- Side of a walking machine's foot; joins sole, ankle bearing and heel pin, and closes half the heel. A mirrored part closes the rest.
- Datum: ankle axis in the foot's middle plane; x ahead, y to this side, z up.
- Spigots: ankle boss 19.94 mm at (0, 0); heel-pin boss 11.94 mm at (−53, −24); toe-spring pivot 5.94 mm at (128, −46).
- Sole: z = −65 to −52, from x = −97.8 to 143. Its side lies at y = 32 as far as x = 89, then slopes to y = 28 at x = 108. M4 threads at x = −76, −26, 24, 74, 124; 3 mm dowels at x = −86 and 134; all at z = −58.5.
- The shank's plates swing inside, out to y = 31.
- Toe: hinged at (143, −50), rises 70°, then stops against this part with an edge leaning 20° back.
- Load: 455 N at the heel pin, about as much at the ankle.
- Quantity: 1 a year.

A thin side that turns a corner at the heel suits sheet, cut by laser and bent. I take 1.9 mm 5052-H32, which bends round the 5 mm inside radius without cracking. The heel boss loads its hole with 455/(12 × 1.9) = 20 MPa.

The inner face runs at y = 32, 1 mm clear of the shank's plates. It steps in by 12° from x = 90 to follow the sole. At the heel it turns inward and ends 0.2 mm short of the middle, so the two walls never push each other apart.

An ear of 16 mm radius surrounds the ankle's 20 mm hole. The nose leans back 20° from the toe's hinge and meets the raised toe along its edge.

The heel's dowel has a round hole and places the wall. The front one has a milled slot, 4 × 3.06 mm, which only stops it turning, so errors of length do not jam it. The five screw holes are 4.5 mm.

The part in CadQuery (millimetres):

```python
"""Right inner wall."""

import math
import cadquery as cq

CLEAR = {2.5: 2.9, 3: 3.4, 4: 4.5, 6: 6.6}
SHEET = 1.9
DOWEL_D = 3
EAR_R = 16
INNER_Y = 31  # outer faces of the shank's plates
BOSS_SEAT_D = 20
HEEL_PIN = (-53, -24)  # on the foot
HEEL_X = -100
HEEL_TOP = -11
SOLE_LOW = -65
SOLE_T = 13
FOOT_Y, NOSE_Y = INNER_Y + 1, INNER_Y - 3  # inner faces of the walls
WALL_BEND_R, HEEL_GAP, STEP_X, STEP_ANGLE = 5, 0.4, 90, 12
INSTEP, NOSE_TOP, NOSE_ANGLE = (20, 2), -29, 20
SOLE_TOP = SOLE_LOW + SOLE_T
KNUCKLE_R = 2
TOE_HINGE = (143, SOLE_TOP + KNUCKLE_R)
STEP_END = STEP_X + (FOOT_Y - NOSE_Y) / math.tan(math.radians(STEP_ANGLE))
SOLE_SCREWS = [-76 + 50 * k for k in range(5)]
SOLE_SCREW_Z = SOLE_LOW + SOLE_T / 2
HEEL_DOWEL_X, NOSE_DOWEL_X = -86, 134
DOWEL_SLOT_L, DOWEL_SLOT_W = 4, 3.06  # the heel's dowel places a wall; the nose's stands in a slot, and only keeps it from turning
FOOT_TRUNNION = (128, -46)
JOURNAL_D = 6
HEEL_SLEEVE_D = 12
TAG_AT = (3, -39)
TAG_SCREWS = (-6, 6)
WALL_STUD = (82, -21)
WALL_NUTS = [(TAG_AT[0] + x, TAG_AT[1]) for x in TAG_SCREWS] + [WALL_STUD]


def tangent(point, radius, sense):
    """Where a line from the point touches a circle about the origin; sense 1 is anticlockwise from the point."""
    angle = math.atan2(point[1], point[0]) + sense * math.acos(radius / math.hypot(*point))
    return radius * math.cos(angle), radius * math.sin(angle)


def corners(body, points):
    """The extruded body's edges that run through these points of its sketch."""

    def at_corner(edge):
        center = body.plane.toLocalCoords(edge.Center())
        return any(math.dist((center.x, center.y), p) < 1e-3 for p in points)

    return body.edges().filter(at_corner)


HEEL_BEND_X = HEEL_X + SHEET + WALL_BEND_R
NOSE_CORNER = (TOE_HINGE[0] - (NOSE_TOP - TOE_HINGE[1]) * math.tan(math.radians(NOSE_ANGLE)), NOSE_TOP)


def foot_side():
    """Side view of a foot wall, extruded across the +y side."""
    rear, front = tangent((HEEL_BEND_X, HEEL_TOP), EAR_R, -1), tangent(INSTEP, EAR_R, 1)
    nose = [(TOE_HINGE[0], SOLE_LOW), TOE_HINGE, NOSE_CORNER]
    side = (
        cq.Workplane("XZ")
        .polyline([rear, (HEEL_BEND_X, HEEL_TOP), (HEEL_X, HEEL_TOP), (HEEL_X, SOLE_LOW), *nose, INSTEP, front])
        .threePointArc((0, EAR_R), rear)
        .close()
        .extrude(-2 * FOOT_Y)
    )
    side = corners(side, [INSTEP]).fillet(10)
    return corners(side, nose[-1:]).fillet(3)


def wall_plan():
    """Top view of a wall on the +y side, extruded: round the heel, along the foot, and a step inward before the toe."""
    slip = SHEET * math.tan(math.radians(STEP_ANGLE / 2))
    inner = [(HEEL_X + SHEET, HEEL_GAP / 2), (HEEL_X + SHEET, FOOT_Y), (STEP_X, FOOT_Y), (STEP_END, NOSE_Y), (TOE_HINGE[0], NOSE_Y)]
    outer = [(HEEL_X, HEEL_GAP / 2), (HEEL_X, FOOT_Y + SHEET), (STEP_X + slip, FOOT_Y + SHEET), (STEP_END + slip, NOSE_Y + SHEET), (TOE_HINGE[0], NOSE_Y + SHEET)]
    plan = (
        cq.Workplane("XY", origin=(0, 0, SOLE_LOW - 1))
        .polyline(inner + outer[::-1])
        .close()
        .extrude(2 * (-SOLE_LOW + 1))
    )
    plan = corners(plan, [inner[1], inner[2], outer[3]]).fillet(WALL_BEND_R)
    return corners(plan, [outer[1], outer[2], inner[3]]).fillet(WALL_BEND_R + SHEET)


def wall_holes(outer):
    """(diameter, x, z) of a foot wall's holes; the outer walls have three more, for M3 screws."""
    holes = [(BOSS_SEAT_D, 0, 0), (HEEL_SLEEVE_D, *HEEL_PIN), (JOURNAL_D, *FOOT_TRUNNION)] + [(CLEAR[4], x, SOLE_SCREW_Z) for x in SOLE_SCREWS]
    return holes + [(DOWEL_D, HEEL_DOWEL_X, SOLE_SCREW_Z)] + ([(CLEAR[3], *at) for at in WALL_NUTS] if outer else [])


def dowel_slot():
    return (
        cq.Workplane("XZ")
        .center(NOSE_DOWEL_X, SOLE_SCREW_Z)
        .slot2D(DOWEL_SLOT_L, DOWEL_SLOT_W)
        .extrude(-2 * FOOT_Y)
    )


outer = False

wall = wall_plan().intersect(foot_side())
for diameter, x, z in wall_holes(outer):
    wall = wall.cut(cq.Workplane("XZ").center(x, z).circle(diameter / 2).extrude(-2 * FOOT_Y))
wall = wall.cut(dowel_slot())

result = wall
```
